The flight controller of a small drone carries gyros that must not feel the rotors, which turn at 57 Hz in hover. Four of these parts hang its board under the deck.

- The board is 42 mm square and weighs about 10 g with its share of the leads. Its upper face is bare.
- The deck's flat seat is 8 mm above that face.
- The four places are 9 mm either side of the board's middle, both ways.
- The board should bounce at 35 Hz or less. Separate catches limit it to 1 mm of travel, which it must not use up at rest.
- 600 a year.

A steel spring would ring, while soft foam also damps, and glue on both end faces lets it hang the board without fittings. I use a plain round post that fills the 8 mm gap, laser-cut from sheet.

Its diameter sets the stiffness. For 29 Hz, 10 g needs 0.010 x (2π x 29)² = 332 N/m, or 83 N/m a post. At 5 mm diameter the area is 19.6 mm², so the foam should have a modulus near 34 kPa. An 8 mm post of the same foam would raise the board to 46 Hz, too near the rotors.

The board sags 0.098 N / 332 N/m = 0.3 mm, well inside its catches. At 57 Hz about a third of the shake gets through. Foam varies between batches, so a tap test should confirm the frequency.

The model, in FreeCAD:

```python
"""Board damper."""

import FreeCAD as App
import Part
from FreeCAD import Vector

PARTING = 171
PILOT_Z = 163
DAMPER_D = 5
DAMPER_H = PARTING - PILOT_Z

damper = Part.makeCylinder(DAMPER_D / 2, DAMPER_H)

result = damper
Part.show(result)
```
